Main member of a manipulator's lifting arm, between the head's pivot (datum) and the elbow's pivot, 1,320 mm away. One per machine, 60 a year.

Welded into it, crosswise:
- bearing hubs of 82.5 mm diameter at 0 and 1,320;
- a stud of 45 mm at 140.

Lugs for two lift cylinders are welded on above and below, with their eyes 740 and 712 out. Five conduit clips with M5 studs sit at 150, 370, 590, 820 and 1,050, on a line 29 degrees round from the underside.

Loads: 3.1 kN down at the elbow, with either up to 50 kN of tension or up to 4.6 kNm of twist, depending on where the forearm points. Without air, the loaded arm rests on a stop rod, which pushes up with 31 kN on one end of the stud, 128 mm to the side of the tube's axis.

Room: a plate stands 64 mm beyond the elbow's pivot, and the arm swings past it from 14 degrees down to 47 up.

Twist decides the section. A closed round tube carries it best for its weight, so I use 101.6 x 5 in S355. While air carries the arm, bending peaks at the cylinder lugs: 3.1 kN x 0.58 m = 1.8 kNm, about 51 MPa. The twist adds 66 MPa of shear. Together that is about 125 MPa, which leaves room for the welds.

Without air, bending peaks at the stud instead: 3.1 kN x 1.18 m = 3.7 kNm, about 105 MPa. The stop rod pushes on one end only, which adds 31 kN x 0.128 m = 4.0 kNm of twist between the stud and the head's hub. With the forearm out to the other side that makes 8.6 kNm, or 123 MPa of shear. Together that is about 240 MPa at the tube's top and underside. Its side next to the rod has it harder: there the head's pivot, which holds the arm down with 31 - 3.1 = 28 kN, adds 37 MPa of shear. That makes 160 MPa of shear, which counts as about 280 MPa, nearly four fifths of the 355 MPa at which the steel yields. The tube bears that, but this rare case is its hardest, not the daily lift.

The diameter also lets an 82.5 mm hub pass right through with tube left above and below it. Hub holes are 0.1 mm larger than the hubs, milled from both sides so that they line up for welding.

The tube runs only 18 mm past each pivot. Its corner then swings on a radius of 54 mm and clears the plate at 64. The clip holes take the M5 studs and go through one wall only.

The model, in build123d:

```python
"""Arm tube. Lies on its side: z is the hubs' axis."""

from build123d import *

ARM_L = 1320
ARM_D = 101.6
ARM_WALL = 5
ARM_NOSE = 18
HUB_D = 82.5
STUD_X = 140
STUD_D = 45
CLIP_STUD = 5
ARM_CLIPS = (150, 370, 590, 820, 1050)
ARM_CLIP_AT = 29
TOP = (Align.CENTER, Align.CENTER, Align.MAX)
X, Y, Z = Vector(1, 0, 0), Vector(0, 1, 0), Vector(0, 0, 1)


def aim(x, y, z, way=Z, along=None):
    """A place whose z points that way, and whose x runs along."""
    return Location(Plane((x, y, z), x_dir=along or (Y if abs(way.X) > 0.5 else X), z_dir=way))


def side(y, x=0, z=0):
    """For a plate drawn in x and z, which lies from y toward -y."""
    return aim(x, y, z, -Y)


def through(points, d):
    """Holes along z, right through."""
    with Locations(*points):
        Hole(d / 2)


def drilled(places, d, depth):
    with Locations(*places):
        Cylinder(d / 2, depth, align=TOP, mode=Mode.SUBTRACT)


def tube_section(d, wall):
    with BuildSketch() as s:
        Circle(d / 2)
        Circle(d / 2 - wall, mode=Mode.SUBTRACT)
    return s.sketch


ARM_CLIP_PLACES = [Rot(ARM_CLIP_AT, 0, 0) * side(-ARM_D / 2, x) for x in ARM_CLIPS]

with BuildPart() as p:
    extrude(Plane.YZ.offset(-ARM_NOSE) * tube_section(ARM_D, ARM_WALL), ARM_L + 2 * ARM_NOSE)
    through([(0, 0), (ARM_L, 0)], HUB_D + 0.1)
    through([(STUD_X, 0)], STUD_D)
    drilled(ARM_CLIP_PLACES, CLIP_STUD, 2 * ARM_WALL)

result = p.part
```
